A set of six fingers in a spindle's nose grips an HSK-E40 tool holder from inside. Distances run rearward from the tool face.

- Holder: 21 mm mouth, 25.5 mm recess. Its clamping shoulder, 60° to the axis, is 23 mm across at 11.42 mm.
- Shaft: 21 mm bore, with a 24.7 mm groove from 41 to 50.7 mm. The fingers pull on its front wall and rock there, without pins.
- A cone spreads them by a 35° slope and wedges them by a 9° slope, 16.8 mm across at 10.3 mm when fully back. A clamped finger leans 1°. Released, they fold 4.1° onto its 12.4 mm waist.
- They must grip before the cone is fully back.
- A sprung ring, 17.6 mm across, pushes forward inside the tails at 49.2 mm to fold them.
- Load: 2.0 kN each, from an estimated 12 kN on the set when freshly greased.
- 1 million changes; 3,600 fingers a year.

Six fingers that share one holder must match, so a set is turned as one ring, hardened, ground and only then parted by wire.

- **Claws:** 24.6 mm across when spread. Folded, their corners come in to about 20.7 mm and pass the 21 mm mouth.
- **Slits:** 3 mm wide. Folding brings the tips in by 2.5 mm, which leaves 0.5 mm between neighbours.
- **Length:** heel to claw is 0.23 mm short of the seated holder's shoulder, so the claws bite before the cone reaches its end.
- **Inner slopes:** 39.1° and 10°. Less the 4.1° fold and the 1° lean, they lie flat on the cone's 35° and 9°.
- **Heel:** it tapers to 22 mm at the tail, which swings out 0.7 mm in folding and would otherwise hit the groove.
- **Shank:** it thickens from about 2 to 4 mm toward the heel. Behind the claw 2,000 N / 14.5 mm² gives 138 MPa of tension. The offset claw adds bending, hence the R0.6 roots and tough S7 steel.

CAD program (FreeCAD, mm):

```python
"""Gripper finger. Its z runs rearward from the finger's front end, which lies 6 mm behind the tool face;
names in _AT are distances from the tool face."""

import FreeCAD as App
import Part
from FreeCAD import Vector
from math import radians, sin, tan


def slope_length(large, small, angle):
    return (large - small) / 2 / tan(radians(angle))


ROOT_R = 0.6
FINGERS, SLIT_W, FINGER_AT, HEEL_AT, TAIL_AT, FOLD = 6, 3, 6, 41, 45, 4.1
TIP_D = 20.2
CLAW_D = 24.6
FLANK_D = 23.8
SHANK_D = 20.8
TIP_BORE, KNEE_BORE, SHANK_BORE, PAD_BORE, TAIL_BORE = 19.4, 18, 16.8, 12.8, 19
LIFT, RAMP, BEVEL = 35, 9, 30  # the steep slope spreads the claws, the flat one clamps: 7.9 kN at a friction of 0.17
SPRING_SEAT_AT = 70
GAUGE_D, GAUGE_AT, FLANK = 23, 11.42, 60  # DIN 69893: gauge point and slope of the holder's clamping shoulder
CLAW_RESERVE = 0.23
FLANK_AT = GAUGE_AT + CLAW_RESERVE - slope_length(FLANK_D, GAUGE_D, FLANK)
KNEE_AT = FINGER_AT + slope_length(TIP_BORE, KNEE_BORE, LIFT + FOLD)
SHANK_AT = KNEE_AT + slope_length(KNEE_BORE, SHANK_BORE, RAMP + 1)  # a clamped finger leans 1 degree


def turned(outside, bore, roots):
    """Revolves a section and rounds its roots. All points are (diameter, z)."""
    # the section stands on the -x side, so that the seam stays clear of the finger on +x
    points = [Vector(-d / 2, 0, z) for d, z in outside + bore[::-1]]
    section = Part.Face(Part.makePolygon(points + points[:1]))
    body = section.revolve(Vector(0, 0, 0), Vector(0, 0, 1), 360)
    edges = [e for e in body.Edges if isinstance(e.Curve, Part.Circle)
             and any(abs(e.Curve.Radius - d / 2) < 1e-4 and abs(e.Curve.Center.z - z) < 1e-4 for d, z in roots)]
    return body.makeFillet(ROOT_R, edges)


def finger_ring():
    """The six fingers before they are parted, spread as they stand without a holder.
    The holder's mouth rides over their tips, and the bevel behind the claws draws in a holder that stands 1.2 short."""
    flank, heel, tail = FLANK_AT - FINGER_AT, HEEL_AT - FINGER_AT, TAIL_AT - FINGER_AT
    root, end = flank + slope_length(FLANK_D, SHANK_D, FLANK), tail + slope_length(TAIL_BORE, PAD_BORE, BEVEL)
    return turned([(TIP_D, 0), (CLAW_D, slope_length(CLAW_D, TIP_D, LIFT)),
                   (CLAW_D, flank - slope_length(CLAW_D, FLANK_D, BEVEL)), (FLANK_D, flank),
                   (SHANK_D, root), (SHANK_D, heel), (CLAW_D, heel), (22, end)],
                  [(TIP_BORE, 0), (KNEE_BORE, KNEE_AT - FINGER_AT), (SHANK_BORE, SHANK_AT - FINGER_AT),
                   (PAD_BORE, heel - 1), (PAD_BORE, tail), (TAIL_BORE, end)],
                  roots=[(SHANK_D, root), (SHANK_D, heel)])


def finger_outline():
    apex, half = SLIT_W / 2 / sin(radians(180 / FINGERS)), CLAW_D / 2 * tan(radians(180 / FINGERS))
    return [Vector(apex + CLAW_D / 2, half, 0), Vector(apex, 0, 0), Vector(apex + CLAW_D / 2, -half, 0)]


whole = finger_ring()
outline = finger_outline()
wedge = Part.Face(Part.makePolygon(outline + outline[:1])).extrude(Vector(0, 0, SPRING_SEAT_AT))

result = whole.common(wedge).removeSplitter()
Part.show(result)
```
